This part stands on the moving tool side of a wrist, reaches through a fixed cylinder and limits its travel. Datum: its feet, z = 0, robot upward.

- Feet stand round a 32.96 mm boss, 3 mm high. M3 screws on a 38.2 mm circle at 60°, 180°, 300° enter 5.2 to 6.9 mm.
- The cylinder has slots at those angles, from 12.6 to 25.6 mm radius, 63° wide at 20 mm radius. Keep 3.9 mm free on all sides. Up to z = 8 the slots are 0.6 mm tighter all round.
- The cylinder's 20 mm neck ends at z = 32.5. Land on it after 0.5 mm of pull.
- Robot face at z = 40. The part is dropped in through a 47.5 mm opening, whose lip is 1.1 mm thick. Beneath the lip the recess is 51.3 mm wide, with its floor at z = 32.2. The part shifts there, and tilts by up to 1°.
- An 8.97 mm lock pin rises to z = 37, tapering 10° a side from z = 35, with its tip chamfered to 7.4 mm. Catch it 4 mm off centre; side load 253 N.
- If the springs fail, it alone carries 10 kg.
- 500 a year.

A disc on three legs could be screwed together, but then the pin's hole would depend on the joints. I turn it as one cup from 6061-T6 and mill three windows in the wall; what remains is the legs. Hard anodising protects the faces that slide and land.

- The cup is 43.5 mm outside and 33 mm inside. It passes the opening with 2 mm a side, and its bore fits the boss.
- The legs are 5.25 mm thick, enough for an M3 thread with 1.1 mm of wall on either side. The threads are 10 mm deep, so the screws never bottom.
- The disc is 5.5 mm thick, with its underside at z = 33 for the 0.5 mm gap. Its top lies 1.5 mm below the robot face, which is 0.4 mm under the lip; a tilt of 1° lifts its rim by 0.35 mm.
- A 120° funnel, 15.9 mm wide at the mouth, leads the pin into the 10° taper. It catches the pin's 7.4 mm tip up to 4.2 mm off centre.

CAD program (CadQuery, mm):

```python
"""Stopper. z = 0 is the legs' feet; a window faces +X. Heights named Z_ are measured from the wrist's tool face, 10 mm below the feet."""

import math
import cadquery as cq

PLATE_T = 7
HEIGHT = 50
EDGE, LEAD = 0.3, 0.5  # broken edges and lead-ins
RUN = 0.03
M3 = 3
TAPER, TAPER_L = 10, 1.5
FLARE = 2 * TAPER_L * math.tan(math.radians(TAPER))
ROD_D, TIP_SUNK = 9, 1.5
PIN_D = ROD_D - RUN
DISC_D, DISC_SUNK = 43.5, 1.5
DISC_T = 5.5
LEG_BORE = 33
LEG_OUTER, LEG_INNER = 22, 13  # half angles of a leg
LEG_EDGE = 0.8  # chamfer along its outer edges
LEG_PCD = 38.2
LEG_HOLE = 10  # blind M3
PIN_HOLE, PIN_MOUTH = 8.4, 9.7
FUNNEL_ANGLE = 120  # catches the pin 4.2 off centre, further than the stops let the disc go
Z_DISC_TOP = HEIGHT - DISC_SUNK
Z_DISC = Z_DISC_TOP - DISC_T
Z_TIP = Z_DISC_TOP - TIP_SUNK
Z_PIN = Z_TIP - LEAD - TAPER_L  # where the pin's taper begins
Z_PIN_HOLE = Z_PIN + TAPER_L * (PIN_D - PIN_HOLE) / FLARE
FUNNEL_D = PIN_D + 2 * (Z_PIN - Z_DISC) * math.tan(math.radians(FUNNEL_ANGLE / 2))
FIRST_LEG = 60  # direction of the first leg, which leaves a window on +X
SEAT_T = 2.5
SETTING_T = 1.5
RECESS_DEPTH = 1
Z_SETTING = PLATE_T - RECESS_DEPTH
Z_SEAT = Z_SETTING + SETTING_T
Z_FOOT = Z_SEAT + SEAT_T


def polar(radius, angle):
    return radius * math.cos(math.radians(angle)), radius * math.sin(math.radians(angle))


def ring_of(pcd, first, count=3):
    """Centres of evenly spaced holes."""
    return [polar(pcd / 2, first + k * 360 / count) for k in range(count)]


def leg_flank():
    """The side of a leg that faces the window on +X: its root in the bore, and both ends of the chamfer on its outer edge."""
    root = cq.Vector(*polar(LEG_BORE / 2, FIRST_LEG - LEG_INNER))
    tip = cq.Vector(*polar(DISC_D / 2, FIRST_LEG - LEG_OUTER))
    heel = cq.Vector(*polar(DISC_D / 2, FIRST_LEG - LEG_OUTER + math.degrees(2 * LEG_EDGE / DISC_D)))
    return root, tip - (tip - root).normalized() * LEG_EDGE, heel


def window_outline():
    """The gap on +X between two legs, running past the stopper's wall on both sides."""
    root, knee, heel = leg_flank()
    near, far = root + (root - knee) * 0.5, heel + (heel - knee)
    side = [(near.x, near.y), (knee.x, knee.y), (far.x, far.y), (DISC_D, far.y)]
    return [(x, -y) for x, y in side] + side[::-1]


# Half section as (diameter, z) corners
section = [
    (LEG_BORE + 2 * EDGE, Z_FOOT),
    (DISC_D, Z_FOOT),
    (DISC_D, Z_DISC_TOP - EDGE),
    (DISC_D - 2 * EDGE, Z_DISC_TOP),
    (PIN_MOUTH, Z_DISC_TOP),
    (PIN_HOLE, Z_DISC_TOP - (PIN_MOUTH - PIN_HOLE) / 2),
    (PIN_HOLE, Z_PIN_HOLE),
    (PIN_D, Z_PIN),
    (FUNNEL_D, Z_DISC),
    (LEG_BORE, Z_DISC),
    (LEG_BORE, Z_FOOT + EDGE),
]
stopper = (
    cq.Workplane("XZ")
    .polyline([(d / 2, z - Z_FOOT) for d, z in section])
    .close()
    .revolve(360, (0, 0, 0), (0, 1, 0))
)

window = cq.Workplane("XY").polyline(window_outline()).close().extrude(Z_DISC - Z_FOOT)
for angle in (0, 120, 240):
    stopper = stopper.cut(window.rotate((0, 0, 0), (0, 0, 1), angle))

leg_holes = cq.Workplane("XY").pushPoints(ring_of(LEG_PCD, FIRST_LEG)).circle(M3 / 2).extrude(LEG_HOLE)
result = stopper.cut(leg_holes)
```
